On a rotating welding machine, six brushes collect up to 600 A at 50 V and hang on an upright brass post. This part is the foot that stands the post on the machine's earthed deck.

- The post is 32 × 32 mm, with an M10 thread 24 mm deep in its lower end. It must stand upright and must not turn.
- The deck is a 12 mm aluminium plate that may be drilled to suit.
- The brush springs push the post away from the machine's shaft with 86 N, 228 mm above the deck.
- A bearing housing begins 36 mm from the post's axis, on the shaft's side.
- Conducting brush dust settles here. No live metal may be within reach from below the deck.
- 40 a year.

The foot has to insulate, hold the post square and resist 86 N × 228 mm = 20 N m. Phenolic laminate does the first and still takes threads. It is sawn from bar, milled, drilled and tapped.

The block is 66 × 40 × 36 mm. A slot 32.2 mm wide and 6 mm deep keys the post, whose end sits 30 mm above the deck. The post's M10 screw comes up from below. Its head lies in a 21 mm room, 17 mm deep, which the deck closes, so nobody can touch it.

Two separate M8 threads, 46 mm apart, take bolts from under the deck. They lie in line with the push: tipping about the outer edge, the inner bolt has a 56 mm lever and sees about 350 N. About 8.5 mm of laminate stays between each bolt and the live screw's room. Dust has to bridge some 34 mm of surface from post to deck.

The model, in CadQuery:

```python
"""Post insulator."""

import cadquery as cq

PITCH = {3: 0.5, 4: 0.7, 5: 0.8, 6: 1, 8: 1.25, 10: 1.5, 12: 1.75, 16: 2, 24: 3}
CLEAR = {3: 3.4, 4: 4.5, 5: 5.5, 6: 6.6, 8: 9, 10: 11, 12: 13.5, 16: 17.5}

POST_W = 32
INSULATOR_L, INSULATOR_W, INSULATOR_TOP, POST_SEAT, POST_SLOT, POST_SCREW_SEAT, POST_SCREW_ROOM = 66, 40, 36, 30, POST_W + 0.2, 17, 21
INSULATOR_BOLTS = [(-23, 0), (23, 0)]


def tapped(body, d, depth, points):
    """Blind tapped holes, drilled three pitches deeper than their thread."""
    drill = round(d - PITCH[d] + 0.01, 1)
    return (
        body.faces("<Z").workplane().pushPoints(points).hole(d, depth)
        .faces("<Z").workplane().pushPoints(points).hole(drill, depth + 3 * PITCH[d])
    )


foot = (
    cq.Workplane("XY")
    .box(INSULATOR_L, INSULATOR_W, INSULATOR_TOP, centered=(True, True, False))
    .faces(">Z").workplane()
    .rect(POST_SLOT, 2 * INSULATOR_W).cutBlind(POST_SEAT - INSULATOR_TOP)
    .faces("<Z").workplane()
    .cboreHole(CLEAR[10], POST_SCREW_ROOM, POST_SCREW_SEAT)
)
foot = tapped(foot, 8, 20, INSULATOR_BOLTS)

result = foot
```
